- Holds a pool cleaner's supply cable to its chassis, so that a pull never reaches the plug further in.
- Pull to hold: 100 N along the cable, when the owner tows the machine.
- Cable: round, soft sheath 7 mm across, running along x.
- Datum: the level tops of two chassis bosses, midway between them. The bosses are 8.6 across, at y ±9.5, with 3.2 holes for 4 × 12 thread-forming screws, whose pan heads are 7.6 across.
- Between them the chassis has two ribs, 1.8 thick, at x ±2.6. Each has a notch of 3.5 radius centred on the datum, in which the cable's lower half lies.
- Fitted from above, under water for life, chlorine and salt.
- 30,000 a year.

With the cable's lower half in the notches, its top stands 3.5 mm above the bosses. The saddle's groove is 7.2 mm across but centred 1 mm low, so its roof is at 2.6 mm. Screwed down flat, it squeezes the sheath by 0.9 mm against the two narrow ribs, which bite. The bosses stop the screws from crushing it further. Whether that holds 100 N on this sheath must be tested.

The base is 12 × 29 × 3 mm with two 4.4 mm holes. The hump over the groove keeps 2.9 mm of wall and leaves 0.6 mm beside the screw heads.

Glass-filled polypropylene is stiff enough to keep up the squeeze and is untroubled by chlorine. The piece has no undercut, so a plain two-part injection mould makes it; the core forms the groove.

CAD program (CadQuery, mm):

```python
"""Cable clamp. A saddle that squeezes the floating cable on the chassis' ribs, so that no pull reaches the plug; z = 0 on its bosses."""

import cadquery as cq

DRAFT = 1
CLEAR = 4.4
CLAMP_SCREWS = 9.5
CLAMP_T = 3
CLAMP_BITE = 1
LEAD_D = 7

plate = (
    cq.Workplane("XY")
    .rect(12, 2 * CLAMP_SCREWS + 10)
    .extrude(CLAMP_T)
    .edges("|Z")
    .fillet(4)
    .faces(">Z")
    .workplane(origin=(0, 0, CLAMP_T))
    .pushPoints([(0, CLAMP_SCREWS), (0, -CLAMP_SCREWS)])
    .hole(CLEAR)
)

saddle = (
    cq.Workplane("YZ")
    .center(0, -CLAMP_BITE)
    .circle(LEAD_D / 2 + CLAMP_T)
    .extrude(8, both=True)
    .intersect(cq.Workplane("XY").rect(11.9, 30).extrude(8, taper=DRAFT))
)

lead = (
    cq.Workplane("YZ")
    .center(0, -CLAMP_BITE)
    .circle((LEAD_D + 0.2) / 2)
    .extrude(8, both=True)
)

clamp = plate.union(saddle).cut(lead)

result = clamp
```
